- A plastic C-clip holds the folded arm of a spraying quadcopter during transport. This piece lines it, so that the arm neither rattles nor gets scratched.
- Datum: the centre of the clip's bore; the mouth opens along +x.
- Clip: 7 mm thick, bore 39.6 mm. The mouth narrows to 36 mm, and from x = 9.5 mm flares by 21° on each side to its end at x = 16 mm.
- Arm: anodised aluminium tube, 35 mm outside, pushed in and pulled out along x at every trip.
- Once in, the tube must sit without play and stay put against 30 N.
- Sun, dust and traces of pesticide.
- 2,400 needed a year.

A tube that must sit without play in a moulded clip needs something soft to take up the tolerances. EPDM does that, grips anodised aluminium and stands sunlight. The liner is compression-moulded to its C shape, so it lies in the clip without being forced, and is glued in.

Its outside follows the clip. Inside, the bore is 34.6 mm, so the 35 mm tube squeezes it by 0.2 mm all round. The mouth closes to 31 mm: the tube has to push past 2 mm on each side, and that catch, more than friction, resists the 30 N.

The liner follows the flare as well, so the tube touches rubber from first contact. It stops at x = 15 mm, 1 mm inside the clip's end, where its edge is less likely to be peeled up. It is 6 mm wide in the 7 mm clip, so glue and edges stay within the clip's faces.

The model, in build123d:

```python
"""Clip liner. The origin is the hinge on which the clip swings; the bore's centre, the brief's datum, lies at x = 55.5, and the bore runs along y."""

from build123d import *

TUBE_D = 35
CLIP_REACH = 55.5
LINER_T = 2.5
CLIP_CATCH = 2
CLIP_GRIP = 0.2
CLIP_TIP = 16


def outline(corners, plane=Plane.XY):
    """A face through corners (u, v) or (u, v, radius)."""
    face = Face(Wire.make_polygon([c[:2] for c in corners]))
    for u, v, *radius in corners:
        if radius and radius[0]:
            face = face.fillet_2d(radius[0], [face.vertices().sort_by_distance((u, v, 0))[0]])
    return plane * (face if face.normal_at().Z > 0 else -face)


def trim(at, normal):
    """Takes off what lies beyond a plane."""
    split(bisect_by=Plane(origin=at, z_dir=normal), keep=Keep.BOTTOM)


def clip_mouth(liner=0):
    """The room for the neighbour's tube, which snaps past a catch on each side; wider by the liner."""
    throat = TUBE_D / 2 - CLIP_CATCH + liner
    with BuildSketch() as sketch:
        Circle(TUBE_D / 2 - CLIP_GRIP + liner)
        add(outline([(0, -throat), (9.5, -throat), (25, -throat - 6), (25, throat + 6), (9.5, throat), (0, throat)]))
    return Pos(CLIP_REACH, 0) * sketch.sketch


with BuildPart() as part:
    extrude(Plane.XZ * (clip_mouth(LINER_T) - clip_mouth()), 3, both=True)
    trim((CLIP_REACH + CLIP_TIP - 1, 0, 0), (1, 0, 0))

result = part.part
```
